After a collision a sprung ring drops back onto the torch arm, and three of these seats bring it to centre. Each receives a hardened ball-ended M4 screw, ball diameter 4 mm, fixed in the ring. The ball may come down up to 1.15 mm off centre, pushed by springs of 46 N in total plus the torch's weight.

The arm is 12 mm thick aluminium. Around each seat there is at least 13 mm of metal between its inner and outer edges. The ring lies flat on the arm's top face, so nothing may stand above it. Position must repeat within a few tenths of a millimetre after many crashes. Grit and spatter fall in. Below each seat a 4 mm hole runs on through the arm, to let grit out and a punch in. We build 1,000 lifters a year, with three seats on each. That makes 3,000 a year.

A ball on a cone touches along a thin circle, and bare aluminium would soon dent there. The seat is therefore a separate insert of O1 tool steel, turned, hardened to 56 HRC and ground outside.

It is 9.04 mm across and 6 mm long, to press into a 9 mm pocket of the same depth. That ends it flush with the arm and leaves 6 mm of arm below. Both outer edges have a 0.3 mm chamfer.

The cone has a 90 degree angle and a 7 mm mouth. Its 3.5 mm radius catches a ball 1.15 mm off centre with plenty to spare. A 4 mm ball settles on a circle of 4 x cos 45° = 2.8 mm, safely outside the 2 mm hole through the middle, so it never rides on the hole's edge.

CAD program (build123d, mm):

```python
"""Cone seat."""

from build123d import *

EDGE = 0.3
PRESS = 0.04
SEAT_D = 9
SEAT_L = 6
SEAT_MOUTH = 7
SEAT_HOLE = 2


def section(points):
    """Half section of a round piece, from (radius, z) corners."""
    with BuildSketch(Plane.XZ) as half:
        with BuildLine():
            Polyline(*points, close=True)
        make_face()
    return half.sketch


def ring_section(bore, outside, start, end, inner=0.0, outer=0.0):
    """Half section of a ring, with chamfers inside and outside."""
    r, big = bore / 2, outside / 2
    corners = [(r, start + inner), (r + inner, start), (big - outer, start), (big, start + outer), (big, end - outer), (big - outer, end), (r + inner, end), (r, end - inner)]
    return section(list(dict.fromkeys(corners)))


with BuildPart() as cone:
    revolve(ring_section(SEAT_HOLE, SEAT_D + PRESS, 0, SEAT_L, outer=EDGE), Axis.Z)
    with Locations((0, 0, SEAT_L)):
        CounterSinkHole(SEAT_HOLE / 2, SEAT_MOUTH / 2, counter_sink_angle=90)

result = cone.part
```
